Last gear of a hobby servo; the user's arm sits on it, and it turns the position sensor. It swings ±90 degrees. Heights on its axis, z 0 lying 0.1 above the pedestal that carries it:
- Lower bush, 8 outside, 2.5 long, pressed in from z -0.1 to 2.4.
- Sensor's drive plate above it: 7.4 x 5.1 x 1.2, needing 0.2 of slide each way, with jaws to z 6; 3 mm sensor shaft to z 7.7.
- Driving pinion: 11 teeth, module 0.6, 25 degrees, shift +0.25, 11.4 away, z 2.2 to 6.75; ratio 27:11. Above it a 14.7 wheel, to z 9.25.
- Upper bush, bore 6, z 9.8 to 12.3; case collar to z 13.2.
- Stops at ±100 degrees, from radius 4.7 outward, z 6.75 to 9.8.
- Arm: 25-tooth spline, 5.9 over teeth, 4 long; screw 2.6 x 8.
- Stall: 0.29 N m and 29 N sideways on the arm.
- 300,000 a year.

Wheel, shaft, spline and stop lug are one moulding, so no joint has to carry the 0.29 N m. Acetal slides well in bronze and holds its size in damp air.

The wheel has 27 teeth and is 4.35 mm wide. Tooth force is 0.29 N m / 8.1 mm = 36 N. Nine spokes back the rim, whose web lies at one side.

Above the wheel the shaft is 7.4 mm thick, which clears the neighbouring wheel by 0.35 mm. A 5.95 mm journal then runs in the upper bush. At the spline's foot, 29 N on a 5.2 mm lever bends the 5.45 mm root to about 10 MPa, with the 2.1 mm screw hole taken off.

Below, a 10.2 mm skirt leaves 1.1 mm round the bush, which crush ribs hold. The slot is 5.13 mm wide and 7.8 mm long, so the drive plate slides but hardly turns. The lug reaches 6.6 mm from the axis. The mould parts at the top of the wheel, and the teeth lie in the core.

The part in build123d (millimetres):

```python
"""Output gear. The constants' heights count from the servo's bottom, 24.3 below this part's z 0."""

from math import acos, cos, pi, radians, sin, tan
from build123d import *

DRAFT = 0.5
SHOULDER_Z = 35.1
WALL = 1
CLOSE = 0.025
CEILING_Z = SHOULDER_Z - WALL
LEAD_IN, SMALL_LEAD_IN, FINE_CHAMFER, INSIDE_R = 0.3, 0.2, 0.15, 0.3
STAGES = [(0.3, 9, 51, 0.4), (0.3, 10, 50, 0.4), (0.5, 8, 28, 0.3), (0.6, 11, 27, 0.25)]  # 243 to 1 in all
TOOTH_FORMS = [(20, 1.25, 0.95), (20, 1.25, 0.95), (25, 1.15, 0.9), (25, 1.15, 0.95)]
BACKLASH = 0.12  # in modules
SWELL_ROOM = (0.03, 0.02)  # the first wheel's fine teeth are set in and thinned by this, as its nylon swells in room air
END_PLAY, GEAR_GAP = 0.2, 0.4  # each gear's float, and the room between faces that pass one another
SECOND_Z, SECOND_WHEEL_H = 24.8, 1.3
THIRD_Z, THIRD_WHEEL_H, THIRD_H = SECOND_Z + SECOND_WHEEL_H + GEAR_GAP, 2.5, 7.05
THIRD_WHEEL_Z = THIRD_Z + THIRD_H - THIRD_WHEEL_H
WEB_T, RIM_T = 0.8, 1.1
UPPER_BUSH, UPPER_BUSH_Z = (6, 9, 2.5), CEILING_Z
LOWER_BUSH, LOWER_BUSH_Z = (5, 8, 2.5), 24.2
BUSH_PRESS = 0.04
SEAT_RIBS, SEAT_RIB_H, SEAT_RIB_R = 9, 0.07, 0.3  # crush ribs in the lower bush's seat, which hold whatever the moulding's scatter
SPLINE_D, SPLINE_ROOT, SPLINE_TEETH, SPLINE_TOP, SPLINE_CHAMFER = 5.9, 5.45, 25, 41.9, 0.35
SPLINE_Z, SPLINE_TAPER, HORN_PILOT, HORN_DEPTH = 36.7, 0.1, 2.1, 8
OUTPUT_Z, OUTPUT_WHEEL_Z = 24.3, THIRD_Z - END_PLAY
OUTPUT_WHEEL_H = THIRD_WHEEL_Z - GEAR_GAP - OUTPUT_WHEEL_Z
SKIRT_D, THRUST_D, JOURNAL_D = 10.2, 7.4, UPPER_BUSH[0] - 2 * CLOSE
OUTPUT_WEB_Z, OUTPUT_CORE, SPOKES = 29.5, (4.9, 32.3), 9
LUG_R, LUG_W, LUG_H = 6.6, 3, 2.5
DRIVE_D, DRIVE_W, DRIVE_T = 7.4, 5.1, 1.2
DRIVE_PLAY, DRIVE_FLOAT = 0.03, 0.4  # across the slot and along it
DRIVE_Z = LOWER_BUSH_Z + LOWER_BUSH[2]
ON_BASE = (Align.CENTER, Align.CENTER, Align.MIN)
HANGING = (Align.CENTER, Align.CENTER, Align.MAX)


def level(z):
    return Plane.XY.offset(z)


def polar(radius, angle):
    return radius * cos(angle), radius * sin(angle)


def gear_radii(stage, teeth, shift):
    """Root and tip radius; a pinion's tips are shortened to keep a land."""
    module, pinion_teeth, _, _ = STAGES[stage]
    _, dedendum, pinion_addendum = TOOTH_FORMS[stage]
    addendum = pinion_addendum if teeth == pinion_teeth else 1
    return module * (teeth / 2 - dedendum + shift), module * (teeth / 2 + addendum + shift)


def gear_outline(stage, teeth, shift, z, turn=0, thinning=0):
    """Involute spur teeth with round roots; the first tooth lies `turn` pitches from +x."""
    module, alpha = STAGES[stage][0], radians(TOOTH_FORMS[stage][0])
    root, tip = gear_radii(stage, teeth, shift)
    base = module * teeth / 2 * cos(alpha)
    foot = max(base, root + 0.3 * module)

    def half_tooth(radius):
        roll = acos(base / radius)
        return (pi / 2 + 2 * shift * tan(alpha) - BACKLASH / 2 - thinning / module) / teeth + tan(alpha) - alpha - tan(roll) + roll

    flank, pitch = (foot, (foot + tip) / 2, tip), 2 * pi / teeth
    with BuildSketch(level(z)) as outline:
        with BuildLine():
            for k in range(teeth):
                middle = (k + turn) * pitch
                rising = [polar(r, middle - half_tooth(r)) for r in flank]
                falling = [polar(r, middle + half_tooth(r)) for r in reversed(flank)]
                ThreePointArc(*rising)
                ThreePointArc(rising[-1], polar(tip, middle), falling[0])
                ThreePointArc(*falling)
                ThreePointArc(falling[-1], polar(root, middle + pitch / 2), polar(foot, middle + pitch - half_tooth(foot)))
        make_face()
    return outline.sketch


def wheel_outline(stage, z):
    module, _, teeth, shift = STAGES[stage]
    set_in, thinning = SWELL_ROOM if stage == 0 else (0, 0)
    return gear_outline(stage, teeth, -shift - set_in / module, z, thinning=thinning)


def web_recess(stage, hub_d, face_z, depth):
    """The ring between a wheel's hub and its rim, sunk up or down from the wheel's face, with a rounded floor."""
    _, _, teeth, shift = STAGES[stage]
    with BuildPart() as recess:
        with BuildSketch(level(face_z)):
            Circle(gear_radii(stage, teeth, -shift)[0] - RIM_T)
            Circle(hub_d / 2, mode=Mode.SUBTRACT)
        extrude(amount=depth)
        fillet(recess.edges().group_by(Axis.Z)[-1 if depth > 0 else 0], INSIDE_R)
    return recess.part


def bush_seat(outside, depth):
    """The room for a pressed bush, up from z = 0, with crush ribs and a lead-in."""
    radius = (outside - BUSH_PRESS) / 2
    with BuildPart() as seat:
        with BuildSketch():
            Circle(radius)
            with PolarLocations(radius - SEAT_RIB_H + SEAT_RIB_R, SEAT_RIBS):
                Circle(SEAT_RIB_R, mode=Mode.SUBTRACT)
        extrude(amount=depth)
        Cone(radius + SMALL_LEAD_IN, radius - SMALL_LEAD_IN, 2 * SMALL_LEAD_IN, align=ON_BASE)
    return seat.part


def rim(part, diameter, z, x=0):
    """The circular edges of that diameter at that height."""
    circles = part.edges().filter_by(GeomType.CIRCLE)
    return circles.filter_by(lambda e: abs(2 * e.radius - diameter) < 0.01 and (e.arc_center - Vector(x, 0, z)).length < 0.01)


heights = DRIVE_Z, OUTPUT_WHEEL_Z, OUTPUT_WEB_Z, UPPER_BUSH_Z - END_PLAY, SPLINE_Z, SPLINE_TOP
drive_z, wheel_z, web_z, thrust_z, spline_z, top = (z - OUTPUT_Z for z in heights)
with BuildPart() as gear:
    # Spline with a chamfered tip
    pitch = 2 * pi / SPLINE_TEETH
    for z, taper in ((spline_z, 0), (top, SPLINE_TAPER)):
        crest, root = (SPLINE_D - taper) / 2, (SPLINE_ROOT - taper) / 2
        with BuildSketch(level(z)):
            with BuildLine():
                for k in range(SPLINE_TEETH):
                    angles = [(k + half / 2) * pitch for half in range(3)]
                    points = [polar(radius, angle) for radius, angle in zip((root, crest, root), angles)]
                    ways = [polar(1, angle + pi / 2) for angle in angles]
                    Spline(points[:2], tangents=ways[:2])
                    Spline(points[1:], tangents=ways[1:])
            make_face()
    loft(ruled=True)
    with Locations((0, 0, top)):
        Cone(SPLINE_D / 2 - SPLINE_CHAMFER + top, SPLINE_D / 2 - SPLINE_CHAMFER, top, align=HANGING, mode=Mode.INTERSECT)

    # Journal, thrust shoulder, wheel with spokes that back its rim, stop lug and skirt
    with Locations((0, 0, thrust_z)):
        Cylinder(JOURNAL_D / 2, spline_z - thrust_z, align=ON_BASE)
    with BuildSketch(level(web_z)):
        Circle(THRUST_D / 2)
    extrude(amount=thrust_z - web_z, taper=2 * DRAFT)
    extrude(wheel_outline(3, wheel_z), OUTPUT_WHEEL_H)
    add(web_recess(3, SKIRT_D, wheel_z, web_z - wheel_z), mode=Mode.SUBTRACT)
    with BuildSketch(level(wheel_z)):
        with PolarLocations((SKIRT_D + RIM_T) / 2, SPOKES):
            Rectangle(2 * RIM_T, WEB_T)
    extrude(amount=web_z - wheel_z)
    with Locations((-LUG_R / 2, 0, wheel_z + OUTPUT_WHEEL_H)):
        Box(LUG_R, LUG_W, LUG_H, align=ON_BASE)
    Cylinder(SKIRT_D / 2, wheel_z, align=ON_BASE)

    # Seat for the lower bush, slot for the drive plate, and core holes from both ends
    slot_z = drive_z + DRIVE_T + END_PLAY
    add(bush_seat(LOWER_BUSH[1], drive_z), mode=Mode.SUBTRACT)
    with BuildSketch(level(drive_z)):
        Circle((DRIVE_D + DRIVE_FLOAT) / 2)
        Rectangle(SKIRT_D, DRIVE_W + DRIVE_PLAY, mode=Mode.INTERSECT)
    extrude(amount=slot_z - drive_z, mode=Mode.SUBTRACT)
    chamfer(gear.edges().filter_by(Axis.X).filter_by(lambda e: abs(e.center().Z - drive_z) < 0.01), FINE_CHAMFER)
    with BuildSketch(level(slot_z)):
        Circle(OUTPUT_CORE[0] / 2)
    extrude(amount=OUTPUT_CORE[1] - OUTPUT_Z - slot_z, taper=2 * DRAFT, mode=Mode.SUBTRACT)
    with Locations((0, 0, top)):
        Cylinder(HORN_PILOT / 2, HORN_DEPTH, align=HANGING, mode=Mode.SUBTRACT)
    chamfer(rim(gear, HORN_PILOT, top), LEAD_IN)

result = gear.part
```
